This part ties a ball nut to the slide that it drives, in an alignment stage built 60 times a year. Take the screw's axis as datum. The nut has a 14 mm body 12 mm long, and a 4 mm flange with four 3.4 mm holes at ±9.1 mm across and ±5.25 mm up. The slide's flat underside lies 14 mm above the axis, as the floor of a recess 4 mm deep that reaches 24.5 mm to either side; two M4 screws come down through it in 4.5 mm holes, 32 mm apart on a line across the axis, and reach 6.5 mm below that face. The base is 17 mm below the axis, and guide blocks stand 33 mm to either side. The drive is rated at 300 N and stalls at 1,000 N. The nut must be able to find the screw's line sideways before it is fixed.

A plain block does this job: 42 mm wide, 25 mm high and 16 mm long, milled from 6061 and anodised. Its top sits 14 mm above the axis to meet the slide, and its bottom 11 mm below, which leaves 6 mm to the base.

The nut's body slips into a 14.02 mm through bore with a small lead-in, and four M3 threads, 7 mm deep, take its flange. The top has two M5 threads 9 mm deep. I add no dowels there, because the play in the slide's holes, 0.25 mm each way, lets the nut settle on the screw first.

Friction then carries the thrust. An M4 at about 2.2 N·m pulls 2,750 N and grips with roughly 550 N at a friction of 0.2, so two hold 1,100 N. That is only just above a stall, and even with the tightening torque kept, the pull can fall 30% short, which leaves 770 N. On M4 screws the block could therefore slip in a stall, for want of 230 N, so I take M5. At 4.4 N·m an M5 pulls 4,400 N, so two hold 1,760 N, and still 1,230 N when the pull is 30% short.

The slide has to suit. I ask its designer to open the two holes to 5.5 mm and their head seats to 9.5 mm, and to sink the seats 1 mm deeper. M5 screws 20 mm long then reach 7.5 mm into the block, 1.5 mm short of the thread's end.

CAD program (OpenSCAD, mm):

```openscad
// Z nut block. Its origin is on the screw's axis, in the face that takes the nut's flange; y is up, and z runs along the screw.

$fn = 96;

PITCH = [[2, 0.4], [2.5, 0.45], [3, 0.5], [4, 0.7], [5, 0.8], [6, 1.0], [8, 0.75]];  // M8 is a fine thread
LEAD_IN = 0.3;
SLIP = 0.02;

RISER_H = 52;
BED_T = 15;
BED_TOP = RISER_H + BED_T;
BLOCK_H = 24;
Z_SCREW_H = 81;
SADDLE_Z = BED_TOP + BLOCK_H;
SADDLE_RELIEF = 4;
Z_NUT_L = 16;
Z_NUT_SCREW_X = 16;
NUT_8_BODY = 14;
NUT_8_HOLES = [9.1, 5.25];  // half the spacing in x and y

eps = 0.01;

function both(half) = [-half, half];

function drill_point(d, depth) = [[d / 2, -depth], [0, -depth - d / 2 / tan(59)]];

// An outline of (radius, height) revolved about the z axis.
module turned(outline) {
    rotate_extrude() polygon(outline);
}

// A tapped hole, down from z = 0. Its core runs two pitches further.
module tap(m, depth) {
    pitch = lookup(m, PITCH);
    core = m - pitch;
    turned(concat(
        [[0, eps], [m / 2, eps], [m / 2, -depth], [core / 2, -depth]],
        drill_point(core, depth + 2 * pitch)
    ));
}

// A fitted through bore with a lead-in, down from z = 0.
module seat(d, depth) {
    turned([
        [0, eps], [d / 2 + LEAD_IN, eps], [d / 2 + LEAD_IN, 0],
        [d / 2, -LEAD_IN], [d / 2, -depth - eps], [0, -depth - eps]
    ]);
}

top = SADDLE_Z + SADDLE_RELIEF - Z_SCREW_H;

difference() {
    translate([-21, -11, 0]) cube([42, top + 11, Z_NUT_L]);

    rotate([180, 0, 0]) seat(NUT_8_BODY + SLIP, Z_NUT_L);

    for (x = both(NUT_8_HOLES[0]), y = both(NUT_8_HOLES[1]))
        translate([x, y, 0]) rotate([180, 0, 0]) tap(3, 7);

    // two M5 hold a stall by friction, even with their pull 30% short
    for (x = both(Z_NUT_SCREW_X))
        translate([x, top, Z_NUT_L / 2]) rotate([-90, 0, 0]) tap(5, 9);
}
```
